This wheel takes the torque of the third gear stage in a micro servo and hands it to the pinion on its own axis. Heights are from the top face of the neighbouring wheel below; mm.

- Driven 3.8:1 by a 10-tooth brass pinion, module 0.25, 20 degrees, shifted outward by 0.45 module, at 6.0 centres. Its teeth run from 0 to 2.4.
- 70 mN m at stall.
- Sits on a brass pinion with 9 teeth of module 0.3, turned down to 3.0 diameter there; root diameter 2.22. The two must never slip, and the pinion's running bore, with 0.5 of metal round it, must not be squeezed.
- The output gear passes above at 2.5, and beside it the case's roof is at 2.25. Below, on the wheel's own axis, another pinion ends at 0.3. The room round the wheel is 10.2 in diameter.
- Hobbing in our shop starts at module 0.3. We need 1,000,000 a year.

At 6.0 mm centres the wheel has 38 teeth of module 0.25, too fine for our hobs. Stamping is the cheap rival, but the wheel is 1.6 mm thick and its teeth are about 0.3 mm wide, so the punch would not last. Metal injection moulding makes both sets of teeth at once in 420 stainless.

The load is 70 / 4.75 = 15 N at the pitch circle. A 1.6 mm face carries it and leaves about 0.5 mm to the wheel below and 0.4 mm to the gear above. The nearest parts are the roof, 0.15 mm above, and the pinion below on the same axis, 0.2 mm away, so the wheel can't grow much thicker. The tips stand at 9.8 mm, and the teeth are shifted inward to suit the pinion.

The bore is toothed, 0.03 mm tight on the thickness of the pinion's teeth. It clears their tops by 0.03 mm and stays off their roots, so it grips flanks only and does not press on the thin ring round the running bore.

CAD program (FreeCAD, mm):

```python
"""Wheel C. Its lower face is z = 0 here, 0.5 above the brief's zero; the levels in GEAR_C are from the bottom of the case."""

import math
import FreeCAD as App
import Part
from FreeCAD import Vector

STAGE_2 = (0.25, 10, 38, 3.19, 9.8)
STAGE_3 = STAGE_2
STAGE_4 = (0.3, 9, 31, 3.53, 9.63)
PRESSURE_ANGLE, SHIFT, BACKLASH, ROOT_FILLET = 20, 0.45, 0.02, 0.35  # pinions are shifted outward, wheels inward; shift and fillet in modules
PIN_D = 1.2
RUN_PLAY = 0.02
SPIGOT_PRESS = 0.03
GEAR_C = dict(wheel=STAGE_3, pinion=STAGE_4, levels=(19.6, 19.7, 21.3, 25.5), bore=PIN_D + RUN_PLAY, spigot=3.0)
SPIGOT_GAP = 0.03


def polar(radius, angle):
    return Vector(radius * math.cos(angle), radius * math.sin(angle), 0)


def root_d(module, teeth, shift):
    return module * (teeth - 2.5 + 2 * shift)


def half_tooth(radius, module, teeth, shift):
    """Half the angle that an involute tooth takes up at a radius; the flank is radial under the base circle."""
    alpha, pitch_r = math.radians(PRESSURE_ANGLE), module * teeth / 2
    roll = math.acos(min(1, pitch_r * math.cos(alpha) / radius))
    thickness = module * (math.pi / 2 + 2 * shift * math.tan(alpha)) - BACKLASH
    return thickness / (2 * pitch_r) + math.tan(alpha) - alpha - math.tan(roll) + roll


def root_arc(start, end, side):
    """Arc that leaves the root floor along Y, towards the given side."""
    dx, dy = end.x - start.x, abs(end.y - start.y)
    radius, half_sweep = (dx**2 + dy**2) / (2 * dx), math.atan2(dx, dy)
    middle = start + Vector(radius * (1 - math.cos(half_sweep)), side * radius * math.sin(half_sweep), 0)
    return Part.Arc(start, middle, end).toShape()


def tooth_gaps(module, teeth, shift, tip_d, relief=0):
    """All tooth gaps of a gear, open to the outside and filleted at the root, with a tooth on +X; relief deepens them, in modules."""
    root, rim, blend = root_d(module, teeth, shift) / 2 - relief * module, tip_d / 2 + module / 20, ROOT_FILLET * module
    foot = max(root + blend, module * teeth / 2 * math.cos(math.radians(PRESSURE_ANGLE)))
    gap = lambda r, side: polar(r, side * (math.pi / teeth - half_tooth(r, module, teeth, shift)))
    floor = gap(root + blend, 1).y - blend
    flanks = []
    for side in (-1, 1):
        flank = [root_arc(Vector(root, side * floor, 0), gap(root + blend, side), side)]
        if foot > root + blend:
            flank.append(Part.LineSegment(gap(root + blend, side), gap(foot, side)).toShape())
        for radii in ((0, 0.1, 0.3), (0.3, 0.6, 1)):
            flank.append(Part.Arc(*[gap(foot + k * (rim - foot), side) for k in radii]).toShape())
        flanks.append(flank)
    bottom = Part.LineSegment(Vector(root, -floor, 0), Vector(root, floor, 0)).toShape()
    outside = Part.makePolygon([gap(rim, -1), Vector(rim + module, 0, 0), gap(rim, 1)])
    one = Part.Face(Part.Wire(flanks[0] + outside.Edges + flanks[1][::-1] + [bottom]))
    return [one.rotated(Vector(0, 0, 0), Vector(0, 0, 1), (k + 0.5) * 360 / teeth) for k in range(teeth)]


def spigot_outline(gear):
    """Corners of the toothed bore that grips the flanks of a pinion's spigot."""
    module, teeth = gear["pinion"][:2]
    inner, outer = root_d(module, teeth, SHIFT) / 2 + ROOT_FILLET * module + SPIGOT_GAP, gear["spigot"] / 2 + SPIGOT_GAP
    radii = [inner + (outer - inner) * k / 3 for k in range(4)]
    flank = [(r, half_tooth(r, module, teeth, SHIFT) - SPIGOT_PRESS / 2 / r) for r in radii]
    tooth = [(r, -a) for r, a in flank] + flank[::-1]
    return [polar(r, a + 2 * math.pi * k / teeth) for k in range(teeth) for r, a in tooth]


gear = GEAR_C
ease = 0

module, _, teeth, _, tip = gear["wheel"]
face = gear["levels"][2] - gear["levels"][1]
up = Vector(0, 0, face)

part = Part.makeCylinder(tip / 2, face)
part.rotate(Vector(0, 0, 0), Vector(0, 0, 1), 180 / teeth)  # puts the cylinder's seam in a tooth gap
part = part.cut([gap.extrude(up) for gap in tooth_gaps(module, teeth, -SHIFT - ease, tip)])

corners = spigot_outline(gear)
part = part.cut(Part.Face(Part.makePolygon(corners + corners[:1])).extrude(up))

result = part
Part.show(result)
```
